- Two of these carry a bolt carousel and a gripper's shaft under a drilling feed.
- Datum: the middle of the underside of a bolted foot, 86 mm across; x towards the tools, y up.
- Carousel shaft at (142, −334.5), in a bush of 54 mm outside diameter. Gripper shaft at (7, −68.6), in a 32 mm bush; on one of the two hangers an actuator is screwed on round it by two M8, 66 mm apart.
- Ten 25 mm bolts run past on a 270 mm circle round the carousel shaft: one at 60° above x, the rest every 36°. The carousel steps upwards from there, only once the 60° place is empty.
- A guard hoop of 180 mm radius must be welded on at 95°.
- Up to 1.7 kN at the carousel shaft, from any side as the feed rolls.
- When the feed points down, the full carousel's 2.2 kN along the shaft, shared by the two hangers: a hub on the shaft comes to rest on each carousel bush's flange.
- 80 a year.

The hanger must reach a shaft that is ringed by bolts. It does so through a narrow neck at 78°, midway between the places at 60° and 96°. The bolts' centres are 135 x sin 18° = 42 mm from the neck's middle. A 38 mm neck therefore clears them by 10 mm, and because the 60° place is emptied first, no bolt has to cross it.

That neck is the weak section. With the feed rolled on its side, 1.7 kN acts on a 158 mm lever: 269 Nm on 12.7 x 38 mm gives 88 MPa, fine for S355. With the feed pointing down, each hanger's 1.1 kN bends the plate the flat way, which is worse: 174 Nm on the neck gives 170 MPa, and 368 Nm on the 80 mm at the foot gives 171 MPa. That is about half of S355's yield, so 12.7 mm plate still serves, but no thinner one should replace it unchecked.

Above the neck the plate widens to the foot. It holds the gripper's bush and the M8 threads there, and gives the hoop's end something to weld to. Below, a 90 mm wide hub surrounds the carousel's bush.

Laser cutting makes the outline; the two bush seats are bored.

The part in build123d (millimetres):

```python
"""Hanger. The brief's datum, the middle of the foot's underside, is at (218, -65.53) here."""

import math
from collections import namedtuple
from functools import cache
from build123d import *

T10 = 9.53
T13 = 12.7


def polar(r, angle, centre=(0, 0)):
    return centre[0] + r * math.cos(math.radians(angle)), centre[1] + r * math.sin(math.radians(angle))


def ring(r, count, start=0):
    return [polar(r, start + 360 * k / count) for k in range(count)]


Bush = namedtuple("Bush", "d outer flange_d flange_t")
SHOE_BACK = 22.92
BEAM_HALF = 56
RAIL_T = 20
LINER_T = 6
TRACK_Y = 302
CRADLE_BACK = TRACK_Y + RAIL_T + 1 + LINER_T + SHOE_BACK
FOOT_Y = 218
TOOL_HALF = 76.2
HOLE_Y = CRADLE_BACK + T10 + TOOL_HALF
BOLT_R = 135
PICK = 60
CAROUSEL = (360, -400)
CAROUSEL_BUSH, GRIPPER_BUSH = Bush(44.55, 54, 66, 4), Bush(25.5, 32, 42, 4)
GRIPPER_Y = 225
PICK_AT = polar(BOLT_R, PICK, CAROUSEL)
GRIPPER = (GRIPPER_Y, ((PICK_AT[0] - GRIPPER_Y) ** 2 + PICK_AT[1] ** 2 - (HOLE_Y - GRIPPER_Y) ** 2) / (2 * PICK_AT[1]))  # as far from the axis of the hole drilled in the rock, at (HOLE_Y, 0), as from the bolt at 60 degrees
ACTUATOR_SCREWS = ring(33, 2, 90)
CUT = Mode.SUBTRACT


def outline(points, plane=Plane.XY):
    """A sketch through corners (x, y) or (x, y, radius)."""
    with BuildSketch(plane) as sketch:
        Polygon(*[p[:2] for p in points], align=None)
        for x, y, radius in (p for p in points if len(p) == 3):
            fillet(sketch.vertices().sort_by_distance((x, y, 0))[0], radius)
    return sketch.sketch


def slab(points, t, plane=Plane.XY, mode=Mode.ADD):
    extrude(outline(points, plane), t, dir=plane.z_dir, mode=mode)


def discs(d, points, z0, z1, plane=Plane.XY, mode=Mode.ADD):
    with BuildSketch(plane.offset(z0)) as sketch:
        with Locations(*points):
            Circle(d / 2)
    extrude(sketch.sketch, z1 - z0, dir=plane.z_dir, mode=mode)


def holes(d, points=((0, 0),), z0=-1000, z1=1000, plane=Plane.XY):
    discs(d, points, z0, z1, plane, CUT)


def plate(points, t, *patterns):
    """A flat piece with patterns of holes (diameter, places)."""
    with BuildPart() as piece:
        slab(points, t)
        for d, places in patterns:
            holes(d, places)
    return piece.part


FOOT_LOW = -BEAM_HALF - T10


@cache
def make_hanger():
    y, z = CAROUSEL
    neck = lambda r, s: polar(19, 78 - 90 * s, polar(r, 78, CAROUSEL))  # just past the pick place, which is emptied before each step, so that no bolt crosses it
    return plate([(FOOT_Y - 40, FOOT_LOW), (FOOT_Y - 40, -185, 30), (300, -236), (*neck(158, -1), 6), neck(52, -1), (y - 45, z + 28, 20), (y - 45, z - 45, 40), (y + 45, z - 45, 40), (y + 45, z + 22, 20), neck(52, 1),
                  (*neck(180, 1), 15), (270, -118), (FOOT_Y + 40, FOOT_LOW)], T13,
                 (CAROUSEL_BUSH.outer, [CAROUSEL]), (GRIPPER_BUSH.outer, [GRIPPER]), (8, [(GRIPPER[0] + u, GRIPPER[1] + v) for u, v in ACTUATOR_SCREWS]))


result = make_hanger()
```
